The lower end of each closing spring in a circuit breaker is held by a flat steel hanger on a pin between two lugs. The hanger's eye is larger than the pin. A pair of these parts fills the difference and keeps the hanger in the middle.

- Hanger: 4 mm thick, eye 14 mm, hardened.
- Pin: 9.95 mm.
- Lugs: inner faces 11 mm apart, hanger midway. Each is welded in a slot with 0.2 mm of play, then painted.
- Load: up to 930 N of spring pull across the pin, shared by the pair.
- Motion: the hanger swings about 7° to each side as the spring is stretched and released, 10,000 times.
- Room: 14 mm from the pin's axis to the floor below.
- Assembly: the pair is put into the hanger first; hanger and pair then slide between the lugs, and the pin follows.
- Indoors, with no later greasing. Two springs per breaker and 3,000 breakers a year make 12,000 pieces.

A single bush with a collar on each side could not enter the eye, so two equal halves go in from either face.

Each has a 13.95 mm spigot, 2.2 long, and a 19 mm collar, 2.9 long. The spigots meet in the middle of the hanger and reach 0.2 mm past each face, so the collars guide it without pinching. The pair is 10.2 mm long, because the 11 mm between the lugs can shrink. Each lug can stand 0.1 mm inward in its slot, and paint adds about 0.08 mm to each face, which leaves 11 − 0.2 − 0.16 = 10.64 mm. Even there the pair keeps 0.4 mm of play. With collars of 3.2 mm it would be 10.8 mm long, 0.16 too much to go in.

The shape has only two levels, each with a constant outline, and no undercut. It can therefore be pressed and sintered in one piece, and 12,000 a year justify the tool. The 10 mm bore is sized afterwards for a close fit on the pin. Then the pores must be filled with oil, as nobody greases the joint later.

Pressures are low for sintered steel: 930 / (4 × 14) = 17 MPa in the hanger's eye, and 930 / (4.4 × 10) = 21 MPa on the pin. The second sum counts the spigots alone, because the hanger loads each half only there.

The part in build123d (millimetres):

```python
"""Anchor bush. Two of them centre the lower hanger between its lugs."""

from build123d import *

HANGER_T = 4
UP = (Align.CENTER, Align.CENTER, Align.MIN)
O = (0, 0)
ANCHOR_X = 5.5  # inner faces of the anchor lugs


def outline(corners):
    """A polygon; a third number rounds that corner."""
    with BuildSketch() as sketch:
        Polygon(*[c[:2] for c in corners], align=None)
        for c in corners:
            if len(c) > 2:
                fillet(sketch.vertices().sort_by_distance((c[0], c[1], 0))[0], c[2])
    return sketch.sketch


def half_section(corners):
    """An outline of (radius, z) to revolve."""
    return Plane.XZ * outline(corners)


def stepped(z, *steps):
    """The half section of a shaft that starts at z, from (diameter, length)."""
    corners = [(0, z)]
    for d, length in steps:
        corners += [(d / 2, z), (d / 2, z + length)]
        z += length
    return half_section(corners + [(0, z)])


def boss(d, z, *spots, mode=Mode.ADD):
    """Cylinders between two heights."""
    with Locations(*[(*p, z[0]) for p in spots or [O]]):
        Cylinder(d / 2, z[1] - z[0], align=UP, mode=mode)


def holes(d, *spots, z=(-700, 700)):
    boss(d, z, *spots, mode=Mode.SUBTRACT)


RUN = 0.05

with BuildPart() as bush:
    revolve(stepped(0, (14 - RUN, HANGER_T / 2 + 0.2), (19, ANCHOR_X - HANGER_T / 2 - 0.6)), Axis.Z)  # ends 0.4 short of the lug, which can stand 0.1 inward and carries 0.08 of paint
    holes(10)

result = bush.part
```
